An 80 mm square vertical ram slides through two guide frames. This note is for the lower one, and the ram's axis is the datum.

Six air pads bear on the ram in one level plane: two each on front and back, 21 mm either side of the middle, and one on each side face. Every pad hangs on an M12 × 1 adjusting screw. A pad needs 26 mm between the ram and the wall behind it, and the screw's locknut seats 50 mm from the ram.

The carriage's machined face stands 155 mm behind the axis, with four M8 threads at ±107 mm across and ±10 mm from the pads' plane. A sheet floor hangs below from two M5 stand-offs, ±78 mm across and 76 mm in front of the axis.

Springs press each pair of opposite pads with 140 N. Braking adds up to 200 N front to back and 100 N across. Forty a year.

The pads set the ring. With 26 mm of room round an 80 mm ram it is 132 mm square inside, and with locknut seats at 50 mm it is 180 mm square outside. The 24 mm wall between them is all thread for the M12 × 1 screws.

Two legs, as wide as the wall, carry the ring back to the carriage. They end in 15 mm thick feet that turn outwards to ±118 mm, so the four M8 screws go in from the front, outside the ring.

The springs' forces close within the ring. Of the pads' loads, only those from braking pass through the legs, and they stay below the 280 N that presses the two pairs of pads front to back, and the 140 N across.

I mill it from 40 mm 6061 plate in two set-ups. The outline is all flat steps with radii for an ordinary cutter. The screw holes in its edges are drilled in a jig, and two M5 threads below take the floor. It stays bare, as the room is dry.

The model, in CadQuery:

```python
"""Lower ram frame."""

import cadquery as cq

PAD_ROOM = 26
PAD_SEAT = 50
BEAM_D = 180
SLEEVE_HALF = 118
SLEEVE_FACE = BEAM_D / 2 + PAD_SEAT
RAM_Y = -295
RAM_W = 80
FRAME_T = 40
RAM_PAD_X = 21
FRAME_IN, FRAME_OUT, FRAME_BACK = RAM_W / 2 + PAD_ROOM, RAM_W / 2 + PAD_SEAT, -RAM_Y - SLEEVE_FACE
PITCH = {3: 0.5, 4: 0.7, 5: 0.8, 6: 1, 8: 1.25, 10: 1.5, 12: 1.75}
CLEAR = {3: 3.4, 4: 4.5, 5: 5.5, 6: 6.6, 8: 9, 10: 11, 12: 13.5}


def tap(body, places, d, depth):
    """Blind threads, drilled three pitches deeper."""
    pitch = PITCH[d]
    thread = places.circle(d / 2).extrude(depth)
    core = places.circle(round(d - pitch + 0.01, 1) / 2).extrude(depth + 3 * pitch)
    return body.cut(thread).cut(core)


LOWER_FRAME_FOOT = 15
foot = FRAME_BACK - LOWER_FRAME_FOOT
LOWER_FRAME_SCREWS = cq.Workplane("XZ", origin=(0, foot, 0)).rarray(2 * 107, 2 * 10, 2, 2)
FLOOR_STANDOFFS = cq.Workplane("XY", origin=(0, -76, -FRAME_T / 2)).pushPoints([(-78, 0), (78, 0)])


def ram_frame():
    """A ring for six pad screws, with two legs to the carriage body."""
    right = [
        (FRAME_OUT, -FRAME_OUT),
        (FRAME_OUT, foot),
        (SLEEVE_HALF, foot),
        (SLEEVE_HALF, FRAME_BACK),
        (FRAME_IN, FRAME_BACK),
        (FRAME_IN, FRAME_OUT),
    ]
    left = [(-x, y) for x, y in reversed(right)]
    inner_corners = cq.selectors.BoxSelector(
        (-FRAME_OUT - 1, FRAME_OUT - 1, -1), (FRAME_OUT + 1, foot + 1, 1)
    )
    body = (
        cq.Workplane("XY")
        .workplane(offset=-FRAME_T / 2)
        .polyline(right + left)
        .close()
        .extrude(FRAME_T)
        .edges("|Z").edges(inner_corners).fillet(9)
        .edges("|Z").edges("<Y").fillet(8)
        .edges("|Z").edges(">Y or >X or <X").fillet(2)
    )
    window = cq.Workplane("XY").box(2 * FRAME_IN, 2 * FRAME_IN, FRAME_T).edges("|Z").fillet(9)
    ram_pads = (
        cq.Workplane("XZ")
        .pushPoints([(-RAM_PAD_X, 0), (RAM_PAD_X, 0)])
        .circle(12 / 2)
        .extrude(FRAME_OUT, both=True)
    )
    side_pads = cq.Workplane("YZ").circle(12 / 2).extrude(FRAME_OUT, both=True)
    return body.cut(window).cut(ram_pads).cut(side_pads)


part = ram_frame().cut(LOWER_FRAME_SCREWS.circle(CLEAR[8] / 2).extrude(-LOWER_FRAME_FOOT))
result = tap(part, FLOOR_STANDOFFS, 5, 10)
```
